A camera window sits in the nose of an underwater hull. Water pushes it onto its seat, but up to 0.3 bar inside can push it out. This part holds it then. Two are used per vehicle, so two a year.

Seen from the window's centre, the window's acrylic boss comes through a plate opening of 104 × 69 mm. The boss is 103 × 68 mm. Behind the plate it has a groove all round, down to a neck of 98 × 63 mm with 3 mm corners. Between the plate's back and the groove's far flank there are 2.25 mm.

The window is bedded in sealant first, and the keepers go in afterwards. A flange with a 136 mm bore then closes round them. The load is 0.03 MPa × 104 × 69 mm = 215 N, shared by the two. The place is dry.

A closed ring can't pass over the boss, so each keeper is half a ring that slides into the groove from its own side. The pair meets across the middle with a gap of 0.4 mm.

I cut them by laser from 2 mm acetal, which is tough and won't scratch the acrylic. That leaves 0.25 mm of end play in the 2.25 mm space, so they go in without disturbing the fresh sealant.

The inner edge clears the neck by 0.2 mm and catches the boss by 2.3 mm on each side. The plate supports the keeper from 0.5 mm outside the boss, so the stresses are low. In shear, 108 N over about 160 mm × 2 mm is 0.3 MPa. Bending asks more: from the middle of the catch to the plate's edge the lever is 1.15 + 0.5 = 1.65 mm, and 108 N × 1.65 mm / (160 mm × (2 mm)² / 6) is 1.7 MPa. Acetal yields at about 60 MPa. The outer edge is an arc of 135.4 mm diameter. Once the flange is on, its 136 mm bore leaves 0.3 mm a side, so neither half can slide out and no screw is needed.

The part in build123d (millimetres):

```python
"""Window keeper. Two slide into the pane's groove behind the plate, and the flange's bore shuts them in. They take the 215 N of 0.3 bar inside."""

from build123d import *

FLANGE_BORE = 136
WINDOW_W = 112
WINDOW_H = 77
WINDOW_R = 7
WINDOW_LAP = 4
SIGHT = (WINDOW_W - 2 * WINDOW_LAP, WINDOW_H - 2 * WINDOW_LAP, WINDOW_R - 1)
WINDOW_PLAY = 0.5
KEEPER_T, KEEPER_D, KEEPER_GROOVE, KEEPER_PLAY = 2, FLANGE_BORE - 0.6, (2.5, 2.5), 0.2  # groove: width, depth


def inset(width, length, radius, by):
    return (width - 2 * by, length - 2 * by, radius - by)


PANE_BOSS, PANE_NECK = (inset(*SIGHT, WINDOW_PLAY + by) for by in (0, KEEPER_GROOVE[1]))

with BuildPart() as keeper:
    with BuildSketch():
        Circle(KEEPER_D / 2)
        RectangleRounded(*inset(*PANE_NECK, -KEEPER_PLAY), mode=Mode.SUBTRACT)
        with Locations((0, KEEPER_PLAY)):
            Rectangle(KEEPER_D, KEEPER_D, align=(Align.CENTER, Align.MIN), mode=Mode.INTERSECT)
    extrude(amount=-KEEPER_T)

result = keeper.part
```
